A safety scanner looks out of a window in each end wall of a mobile robot and needs something to stand on. The wall is 4 mm steel, and the window is 120 mm wide and 128 mm high. Take the middle of the window's lower edge, on the wall's outer face, as datum.

The scanner weighs 0.9 kg. Its centre stands 10 mm outside the datum, and its foot covers 104 mm across, from 42 mm inside to 64 mm outside. In the foot are four M5 threads, 10 mm deep, 56 mm apart across and 76 mm fore and aft. It must not shift, since its protective field depends on it. Allow for someone leaning on the outer edge with 200 N. Indoor use; we need 20 a year.

The simplest support is a flat plate pushed through the window and resting on its lower edge. Welded to the wall there, it needs no bracket or bend. I cut it by laser from 4 mm S235.

At 119 mm wide it has 0.5 mm of room on each side of the window. It reaches 68 mm outside the wall and 45 mm inside, so it covers the scanner's whole foot with 3 mm or more to spare, and its outer corners are rounded to 6 mm where people pass.

Leaning on the edge gives 200 N × 68 mm = 13.6 N m. Over a section of 119 × 4 mm that is 43 MPa, well within the steel.

Four 5.5 mm holes take screws from below into the scanner. An M5x12 leaves 8 mm in the 10 mm threads, and its play allows a small correction of the scanner's direction.

CAD program (FreeCAD, mm):

```python
"""Scanner shelf. The origin lies under the scanner's centre, 10 mm outside the brief's datum; Y points out of the wall, and Z up from the plate's underside."""

import FreeCAD as App
import Part
from FreeCAD import Vector

CLEAR = {3: 3.4, 4: 4.5, 5: 5.5, 6: 6.6, 8: 9, 10: 11, 12: 13.5, 16: 17.5, 20: 22}
SKIN = 4
SCANNER_W = 120
SCANNER_BOLTS = (56, 76)


def corners(dx, dy, x=0, y=0):
    return [(x + sx * dx / 2, y + sy * dy / 2) for sx in (1, -1) for sy in (1, -1)]


plate = Part.makeBox(SCANNER_W - 1, 58 + 55, SKIN, Vector(-SCANNER_W / 2 + 0.5, -55, 0))
plate = plate.makeFillet(6, [e for e in plate.Edges if e.BoundBox.ZLength > SKIN / 2])
plate = plate.cut([Part.makeCylinder(CLEAR[5] / 2, SKIN, Vector(x, y, 0)) for x, y in corners(*SCANNER_BOLTS)])

result = plate
Part.show(result)
```
